- Job: tells a light barrier whether an edge-sensing plunger of a window cleaning robot is resting on glass or has dropped.
- Datum: top of a fixed guide collar, 6.8 mm across, on the plunger's axis.
- The plunger's square rod, about 4.1 mm across at its end, comes up through the collar and ends 3.8 mm above it at rest. Its faces stand at 45° to the direction of the light barrier, and it has 0.3 mm of play in the collar's square hole. It has a pilot hole for a 2.2 mm screw with a head 4.2 mm across and 1.8 mm high.
- It rises 1 mm and drops 3 mm from rest. The drop must end on the collar, the rise with the screw's head against a roof at 7.8 mm.
- Light barrier: slot 3 mm wide, from 7 to 12 mm off the axis and 2.8 to 7.8 mm up. Its mid-height must be covered at rest and after the rise, and clear after the drop.
- The bore round the rod is 7 mm. A slot 3 mm wide, 2.8 mm at the roof, leads from it toward the light barrier and ends 6.8 mm off the axis. Spring force about 1 N. Four to a robot, 160,000 a year.

Two stops fix the height. The underside must be 3 mm above the collar at rest, and screw head plus 1 mm of rise leave 2 mm for the disc. So the disc is 2 mm thick, and 6.6 mm across to slide in the 7 mm bore.

From it an arm reaches 11.5 mm out. In the light barrier it is 1.5 mm wide, with 0.75 mm free on either side. The outer 4.5 mm stand up to 3.5 mm. At rest they cover 3.0 to 6.5 mm, which includes the slot's middle at 5.3 mm; after the drop they end at 3.5 mm, well below it. The signal changes after about 1.2 mm.

The arm must not swing into the barrier, so a square socket 0.8 mm deep sits over the rod's end and clocks it, while the screw only clamps through a 2.5 mm hole. The socket alone is not enough: with its 0.3 mm of play the rod itself turns about 5.6° either way in the collar, which swings the arm's end 1.1 mm, and only 0.75 mm is free. So the arm is 2.6 mm wide from the disc out to 6.5 mm off the axis, and the slot between bore and barrier guides it there with 0.1 to 0.2 mm free on either side; its end then strays by about 0.5 mm at most.

Injection moulded acetal slides in the bore and its slot without grease. The gate sits under the arm, where nothing rubs.

The part in CadQuery (millimetres):

```python
"""Probe flag. Its socket clocks it on the rod.

z = 0 is the disc's underside, 3 mm above the collar's top at rest; x runs out along the arm.
"""

import cadquery as cq

THIN = 1.5
LOW_DRAFT = 0.6
PLAY, SEAM = 0.2, 0.1  # round the disc in its bore; the socket's extra width over the rod
SMALL_CLEAR = 2.5
POST_BORE = 7
COLLAR_TOP = 15.8
ROD = 4.4
ROD_R = 0.6
FOOT_T = 3
PROBE_DROP = 3
FLAG_Z, FLAG_L, FLAG_H, FLAG_T, FLAG_SOCKET = COLLAR_TOP + PROBE_DROP, 11.5, 3.5, 2, 0.8
BARRIER_X = 7
FLAG_GUIDE_L, FLAG_GUIDE_W = 6.5, 2.6  # the arm's wide root, which ends short of the barrier


def probe_rod(grow, top):
    """A probe's square rod from its foot up to top, wider by grow; its faces are at 45 degrees to the arm."""
    square = (
        cq.Sketch()
        .rect(ROD + grow, ROD + grow, angle=45)
        .vertices()
        .fillet(ROD_R + grow / 2)
        .reset()
    )
    return (
        cq.Workplane("XY", origin=(0, 0, FOOT_T))
        .placeSketch(square)
        .extrude(top - FOOT_T, taper=LOW_DRAFT)
    )


disc = cq.Workplane("XY").circle(POST_BORE / 2 - PLAY).extrude(FLAG_T)

arm = (
    cq.Workplane("XZ")
    .polyline([
        (0, 0),
        (FLAG_L, 0),
        (FLAG_L, FLAG_H),
        (BARRIER_X, FLAG_H),
        (BARRIER_X, FLAG_T),
        (0, FLAG_T),
    ])
    .close()
    .extrude(THIN / 2, both=True)
)

# the slot between bore and barrier guides the arm's root
guide = cq.Workplane("XY").box(FLAG_GUIDE_L, FLAG_GUIDE_W, FLAG_T, centered=(False, True, False))

socket = probe_rod(SEAM, FLAG_Z + FLAG_SOCKET).translate((0, 0, -FLAG_Z))
bore = cq.Workplane("XY").circle(SMALL_CLEAR / 2).extrude(FLAG_T)

result = disc.union(arm).union(guide).cut(socket).cut(bore)
```
